A pinion sits on a servo shaft and must be held up against the shaft's shoulder. Design what goes between its end face and the M6 screw in the shaft's end.

The pinion's bore is 22 mm with a 0.5 mm chamfer. Its keyway is 6 mm wide, open at this face, and reaches 13.8 mm from the axis at the middle of its floor; the key must not escape. The face is solid out to 39 mm diameter. The shaft ends 0.5 mm inside the pinion, so it gives no support. The screw's head is 10 mm across and 6 high, and it clamps with about 10 kN. From the pinion's face there are 13.5 mm to the end of a 54 mm bore, head included.

It turns at up to 4,500 rpm in grease. One per robot, 400 a year.

The screw pulls in the middle of a 22 mm hole, so this washer is a small bridge and bending sets its thickness. Between the head and the bore's edge, the moment across a diameter is about 2.3 mm x 10 kN = 23 N m. A section 23.4 mm wide and 5 thick has 97 mm³, which gives about 240 MPa. C45 carries that. At 3 mm the stress would be 2.8 times as high, and the washer would dish and lose the clamp load.

A diameter of 30 mm rests on the pinion all round and covers the keyway's end inside its own chamfer, by 0.7 mm at the middle of the keyway's floor and by 0.4 mm at its corners, which lie 14.1 mm from the axis, so the key stays in. It also stays well inside the pinion's 39 mm root circle. With the head on top, 11 of the 13.5 mm are used.

It is turned from bar with both edges chamfered, drilled 6.6 mm for the screw, and blackened, which is enough in grease.

The part in FreeCAD (millimetres):

```python
"""Pinion washer."""

import FreeCAD as App
import Part
from FreeCAD import Vector

LEAD = 0.5  # lead-in chamfer of seats, bores and shaft ends
CLEAR = {3: 3.4, 4: 4.5, 5: 5.5, 6: 6.6, 8: 9, 10: 11, 12: 13.5}
PINION_WASHER = (30, 5, 6)


def rod(d, start, end):
    return Part.makeCylinder(d / 2, end - start, Vector(0, 0, start))


size = PINION_WASHER

piece = rod(size[0], 0, size[1])
piece = piece.makeChamfer(LEAD, [e for e in piece.Edges if isinstance(e.Curve, Part.Circle)])
piece = piece.cut(rod(CLEAR[size[2]], 0, size[1]))

result = piece
Part.show(result)
```
